The control panel of a steel-cased power meter needs a neat front that hides the raw openings. Positions (x,y) start from the panel's middle, in mm.

- Flat steel: 48.2 wide. Tray holes begin at y 67 and -68.
- To hide: fastener holes 4.2 across at (±18,-56), (±18,8) and (-18,58).
- Display body 25×19 at (2.3,30.5), in an opening 26.4×20.4; 22×18 must show.
- Lamps end just behind the front: a row 7.2×3 at (17.6,56.3), one 2×3 at (16.5,30.5), two round ones of 3 at (3.3,-21) and (3.3,-25.2). Their steel openings are 0.8 larger all round.
- Jacks 16.2×14.2 at (10,-10) and 13.6×17.2 at (-9.5,-8), the second 1.5 proud.
- A button, moving in a 12.1 hole at (3,10); a 1.6 pinhole at (-12,49).
- Dry indoor use, 10,000 a year.

Nothing here carries load, so a self-adhesive polyester film, 0.25 mm thick, is enough. At this number a laser cuts outline and windows together. A steel-rule die won't do: the windows of the two round lamps are 0.8 mm apart, which leaves no room for the walls of two punches side by side.

The film is 48 x 124 mm, which just stays on the flat steel and runs about 2 mm past the uppermost fastener hole. Its corners are rounded to 1.5 mm.

The display window is 22 x 18 mm, smaller than both the display's body and its opening, so the raw edge and the gap are covered. The lamp windows leave 0.2 mm round each lamp or row and hide the wider steel openings. The jacks also get 0.2 mm a side. The button's hole matches the steel at 12.1 mm.

All windows are cut right through, so lamps and figures are seen directly. The thinnest bridge is the 0.8 mm between the two round lamps, which needs care when the film is peeled and laid.

The model, in CadQuery:

```python
"""Overlay."""

import cadquery as cq

OVERLAY, OVERLAY_T = (48, 124, 1.5), 0.25  # its clear windows are cut through
DISPLAY_AT = (2.3, 30.5)
WINDOW = (22, 18)
BUTTON_AT = (3, 10)
BUTTON_D = 11.5
RESET_AT, PINHOLE = (-12, 49), 1.6
RJ45_AT, RJ45 = (10, -10), (16.2, 14.2)
RJ12_AT = (-9.5, -8)
RJ12 = (13.6, 17.2)
LAMP, LAMP_PITCH, ROUND_LAMP_D, ROUND_PITCH = (2, 3), 2.6, 3, 4.2
LOAD_LAMPS = [(17.6 + n * LAMP_PITCH, 56.3) for n in (-1, 0, 1)]
DISPLAY_LAMP = (16.5, DISPLAY_AT[1])
NET_LAMPS = [(3.3, -21 - n * ROUND_PITCH) for n in (0, 1)]
PLAY = 0.4
LAMP_SLOTS = [  # in the overlay: centre, width, height
    (LOAD_LAMPS[1], LAMP[0] + 2 * LAMP_PITCH + PLAY, LAMP[1] + PLAY), (DISPLAY_LAMP, LAMP[0] + PLAY, LAMP[1] + PLAY)]
JACK_SLOTS = [(RJ45_AT, RJ45[0] + PLAY, RJ45[1] + PLAY), (RJ12_AT, RJ12[0] + PLAY, RJ12[1] + PLAY)]
PANEL_SLOTS = LAMP_SLOTS + JACK_SLOTS
PANEL_HOLES = [(BUTTON_AT, BUTTON_D + 0.6), (RESET_AT, PINHOLE)]

width, height, corner = OVERLAY
overlay = (
    cq.Workplane("XY")
    .box(width, height, OVERLAY_T, centered=(True, True, False))
    .edges("|Z")
    .fillet(corner)
)
for at, w, h in (*PANEL_SLOTS, (DISPLAY_AT, *WINDOW)):
    overlay = overlay.cut(cq.Workplane("XY").center(*at).rect(w, h).extrude(OVERLAY_T))
for at, d in (*PANEL_HOLES, *[(at, ROUND_LAMP_D + PLAY) for at in NET_LAMPS]):
    overlay = overlay.cut(cq.Workplane("XY").center(*at).circle(d / 2).extrude(OVERLAY_T))

result = overlay
```
